- One coil on one tooth of a 27-tooth stator, 45 mm long. It must give about 130 ampere-turns at 7.3 A, at no more than 7 A/mm².
- Along the tooth, measured from the stator's axis, the winding room runs from 31.8 to 47.95 mm.
- Tooth with its insulation: 4.7 mm wide. Its ends are half-round, 2.35 mm in radius, lifted 0.3 mm off the stack.
- The neighbouring coil owns the other half of each slot. The dividing line leaves the stator's axis at 6.67 degrees to the tooth.
- A sensor board lies 7.5 mm above one end of the stack. All connections are made at that end.
- The winding is varnished afterwards.
- 135,000 a year.

130 ampere-turns at 7.3 A means 18 turns. Copper wire of 1.2 mm has 1.13 mm² and runs at 6.5 A/mm²; 1.1 mm wire would run at 7.7 and miss the limit.

The wire is bent turn by turn round the tooth at a pitch of 1.25 mm. Twelve turns fill the first layer, from 32.5 mm outward. The other six return in a second layer that lies in the grooves of the first, 1.08 mm further out from the tooth.

That layer stops at 40 mm from the axis. There the bare copper clears the dividing line by about 0.01 mm, but with its enamel the wire is about 1.25 mm thick and crosses the line by about 0.01 mm. It still fits: the neighbour's nearest turn lies half a pitch further out, 1.44 mm from centre to centre, which leaves about 0.19 mm. Half a pitch further in, the wire would cross into the neighbour's half by 0.08 mm.

At the stack's ends the second layer has to cross the first, so it stands a whole wire above it. The turns still rise only about 5.1 mm above the stack, under the board. Start and finish both stand straight up on the board's side, 120 mm above the stack. The farthest connection lies about 130 degrees round the stator, some 80 mm at a radius of 35 mm; ends of 2.5 mm would be too short to connect at all, and 120 mm leaves about 40 mm for the bends and for trimming. The ends are bent over and trimmed as they are joined, before the board goes on.

The part in FreeCAD (millimetres):

```python
"""Stator coil."""

import math
import FreeCAD as App
import Part
from FreeCAD import Vector

STACK = 45
TOOTH_W = 4.2
TIP_R = 48.2
SLOT_FOOT_R = 32.5
STACK_Z = STACK / 2
LINER_T = 0.25
SADDLE_LIFT = 0.3
WIRE_D, WIRE_PITCH, TURNS, FIRST_LAYER_LEGS = 1.2, 1.25, 18, 24
TAIL_L = 120  # start and finish as wound, above the stack; they are bent over and trimmed as they are joined
TAIL_Z = STACK_Z + TAIL_L
LAYER_STEP = WIRE_PITCH * math.cos(math.radians(30))
SADDLE_R = TOOTH_W / 2 + LINER_T
TOP_TURN_R = TIP_R - LINER_T - WIRE_PITCH / 2  # the outermost turn lies against the outer end of the winding room


def coil_legs():
    """Where each straight leg lies in its slot, along and across the tooth: outward in the first layer, back in the second."""
    legs = []
    for k in range(2 * TURNS):
        steps, layer = (k if k <= FIRST_LAYER_LEGS else 2 * FIRST_LAYER_LEGS - 1 - k), k // FIRST_LAYER_LEGS
        legs.append(Vector(min(SLOT_FOOT_R + steps * WIRE_PITCH / 2, TOP_TURN_R), (-1) ** k * (SADDLE_R + WIRE_PITCH / 2 + layer * LAYER_STEP), 0))
    return legs


def coil_ends():
    """How far from the stack's middle each half turn begins; the second layer crosses the first there, and stands a whole wire above it."""
    return [STACK_Z + SADDLE_LIFT + (k + 1) // FIRST_LAYER_LEGS * (WIRE_PITCH - LAYER_STEP) for k in range(2 * TURNS - 1)]


legs = coil_legs()
path = []
here = legs[0] + Vector(0, 0, TAIL_Z)
for k, (leg, following, end) in enumerate(zip(legs, legs[1:], coil_ends())):
    way = (-1) ** (k + 1)
    start = leg + Vector(0, 0, way * end)
    path.append(Part.LineSegment(here, start).toShape())
    here = following + Vector(0, 0, way * end)
    crown = (start + here) * 0.5 + Vector(0, 0, way * (here - start).Length / 2)
    path.append(Part.Arc(start, crown, here).toShape())
path.append(Part.LineSegment(here, legs[-1] + Vector(0, 0, TAIL_Z)).toShape())

profile = Part.Wire(Part.makeCircle(WIRE_D / 2, legs[0] + Vector(0, 0, TAIL_Z)))
coil = Part.Wire(path).makePipeShell([profile], True, False)

result = coil
Part.show(result)
```
